The operator of a bomb disposal robot watches the gripper through a camera on top of the forearm. Design what holds and protects it.

The camera is a sealed cylinder, 22 mm across and 22 long, with its cable at the back. It looks forward, parallel to the forearm. The forearm's top is flat and 80 mm wide. Its cable hole, 10 mm across, is the datum. A rubber grommet in it closes round the cable and stands 1 mm above the top. Two M4 screws go down through the forearm's wall at 9 mm ahead of the hole, 22 either side, into threads below it.

The camera must be adjustable about its axis when fitted, then stay put, and come out without taking the housing off. The cable shouldn't show. Expect knocks against door frames, rain and mud. Quantity: 100 a year.

Knocks count for more than load here, so I choose a solid block of acetal. It is tough, doesn't rust and mills quickly, and 100 a year doesn't call for a mould. The block is 38 mm long, 60 wide and 46 high.

The camera slides into a 22.1 mm bore from the front. A set screw from above holds it, so it can be turned level. Its front lies 5 mm behind the block's edge, which takes the knocks before the lens does.

The camera must also come out by hand. A bore as deep as the camera is long leaves its front flush, and fingers find no hold. So the bore is only 18 mm deep, and starts at the floor of a recess 9 mm deep. There 4 mm of the camera stand out to grip, with 16 mm free on either side for finger and thumb.

Behind the camera, a 12 mm bore meets a 9 mm hole that rises from the forearm's cable hole, so the cable never comes outside. The M4 screws stand either side of the camera. Their heads are sunk 22 mm deep, which keeps the screws short and the top clear.

CAD program (build123d, mm):

```python
"""Wrist camera housing. z = 0 lies on the forearm, x points forward, and the forearm's cable hole is at x = 183."""

from build123d import *

UP = (0, 0, 1)
DOWN = (0, 0, -1)
LEFT = (1, 0, 0)
PLUS_X = LEFT
SIDES = (1, -1)
LEAD_IN = 0.5
CLEAR = {3: 3.4, 4: 4.5, 5: 5.5, 6: 6.6, 8: 9, 10: 11}
COUNTERBORE = {3: 6.5, 4: 8, 5: 10, 6: 11, 8: 15}


def both(*values):
    return [s * v for v in values for s in SIDES]


def level(points, z):
    return [(p[0], p[1], z) for p in points]


CAMERA_D = 22
CAMERA_L = 22
FOREARM_Z = (-38, 82)
WRIST_CAMERA, WRIST_CAMERA_SCREWS = ((176, 214), 30, 46), [(192, y, 0) for y in both(22)]
BELOW = (Align.CENTER, Align.CENTER, Align.MAX)


def frame(origin, z=UP, x=None):
    return Plane(origin, x_dir=x, z_dir=z).location


def block(xs, ys, zs, mode=Mode.ADD):
    with Locations(tuple(sum(v) / 2 for v in (xs, ys, zs))):
        Box(*(abs(b - a) for a, b in (xs, ys, zs)), mode=mode)


def holes(points, out, d, depth, lead_in=0):
    """Holes from points on a face whose outward direction is out."""
    with Locations(*(frame(p, out) for p in points)):
        Cylinder(d / 2, depth, align=BELOW, mode=Mode.SUBTRACT)
        if lead_in:
            Cone(d / 2, d / 2 + lead_in, lead_in, align=BELOW, mode=Mode.SUBTRACT)


def counterbored(points, out, m, depth, head=None):
    holes(points, out, CLEAR[m], depth)
    holes(points, out, COUNTERBORE[m], head or m + 0.5)


def rounded(width, height, radius, at=(0, 0), plane=Plane.XY):
    with BuildSketch(plane) as sketch, Locations(at):
        RectangleRounded(width, height, radius)
    return sketch.sketch


WRIST_CAMERA_CABLE = (183, 0, FOREARM_Z[1])
CAMERA_RECESS, CAMERA_GRIP = 9, 4  # the recess's depth, and how much of the camera stands out in it for the fingers

(x0, x1), half, height = WRIST_CAMERA
with BuildPart() as part:
    block((x0, x1), both(half), (0, height))
    extrude(rounded(2 * half - 6, height - 11, 4, (0, height / 2 + 2), Plane.YZ.offset(x1)), -CAMERA_RECESS, mode=Mode.SUBTRACT)
    holes([(x1 - CAMERA_RECESS, 0, height / 2 + 1)], PLUS_X, CAMERA_D + 0.1, CAMERA_L - CAMERA_GRIP, LEAD_IN)
    holes([(x1 - CAMERA_RECESS, 0, height / 2 + 1)], PLUS_X, 12, 30 - CAMERA_GRIP)
    holes(level([WRIST_CAMERA_CABLE], 0), DOWN, 9, height / 2 + 1, 1.2)
    counterbored(level(WRIST_CAMERA_SCREWS, height), UP, 4, height, 22)
    holes([(x1 - 16, 0, height)], UP, 4, height / 2)

result = part.part
```
